- Two of these on every robot arm, 600 a year: one at the shoulder, one at the elbow. Each holds the end of a corrugated cable conduit that flexes as the joint turns.
- Seat: a flat face on a casting with two M5 threads, 15 mm apart.
- Conduit fitting: M32 × 1.5 thread, 9 mm long, hexagon of 36 mm, lock nut 5 mm high. The conduit leaves it 46 mm above its seat.
- The fitting's seat is centred on the line of the threads, 41 mm beyond the nearer one and 29 mm above the face. Its axis leans 45° from upright, back over the screws.
- Load: the conduit's spring with every stroke. Allow for somebody pulling on it with 100 N.
- Indoors, dust and splashing.

One bend turns a flat strip into a seat at 45°, so I cut the blank by laser from 4 mm S235 and fold it once, to an inner radius of 4 mm. It is tumbled before painting, which takes the burr off the edges.

The foot is 39 × 30 mm with two 5.5 mm holes. From the heel, the leg runs 35 mm to the middle of the fitting's hole. The conduit leaves the fitting 58 mm from the first screw, so a pull of 100 N bends the foot there by up to 5.8 N m. Beside the screw's hole 24.5 × 4 mm of steel are left, which see 89 MPa, well below yield.

The leg widens to a round end of 23 mm radius. Round the 32.5 mm hole that leaves 6.75 mm of steel for hexagon and nut to clamp. The fitting's 9 mm thread passes the 4 mm sheet and fills the 5 mm nut.

The model, in CadQuery:

```python
"""Loop bracket. It stands on the casting's face at z = 0, with its heel at x = 0 and the nearer thread at x = 16; the leg leans toward -x."""

import math
import cadquery as cq

M5_CLEARANCE = 5.5
LOOP_PORT_THREAD = 32
LOOP_FOOT, LOOP_LEG, LOOP_ANGLE, LOOP_SCREWS = (39, 30), (35, 23), 45, (16, 31)  # bracket of a fitting: length and width of its foot, length and end radius of its leg
PLATE_T = 4

LOOP_TANGENT = PLATE_T * math.tan(math.radians(LOOP_ANGLE / 2))


def loop_foot():
    length, width = LOOP_FOOT
    holes = (
        cq.Workplane("XY")
        .pushPoints([(u, 0) for u in LOOP_SCREWS])
        .circle(M5_CLEARANCE / 2)
        .extrude(PLATE_T)
    )
    return (
        cq.Workplane("XY", origin=(LOOP_TANGENT, 0, 0))
        .box(length - LOOP_TANGENT, width, PLATE_T, centered=(False, True, False))
        .edges("|Z and >X")
        .fillet(5)
        .cut(holes)
    )


def loop_leg():
    """Its upper face is z = 0."""
    length, r = LOOP_LEG
    half_width = LOOP_FOOT[1] / 2
    reach = length - LOOP_TANGENT
    # direction from the end's centre to the point where the straight side meets the round end
    angle = math.atan2(half_width, reach) + math.acos(r / math.hypot(reach, half_width))
    u, v = -length + r * math.cos(angle), r * math.sin(angle)
    return (
        cq.Workplane("XY")
        .moveTo(-LOOP_TANGENT, -half_width)
        .lineTo(-LOOP_TANGENT, half_width)
        .lineTo(u, v)
        .threePointArc((-length - r, 0), (u, -v))
        .close()
        .moveTo(-length, 0)
        .circle(LOOP_PORT_THREAD / 2 + 0.25)
        .extrude(-PLATE_T)
    )


bend = (
    cq.Workplane("YZ", origin=(LOOP_TANGENT, 0, 0))
    .moveTo(0, PLATE_T / 2)
    .rect(LOOP_FOOT[1], PLATE_T)
    .revolve(LOOP_ANGLE, (0, 2 * PLATE_T, 0), (1, 2 * PLATE_T, 0))
)
leg = loop_leg().rotate((0, 0, 0), (0, 1, 0), LOOP_ANGLE).translate((0, 0, PLATE_T))

result = loop_foot().union(bend).union(leg)
```
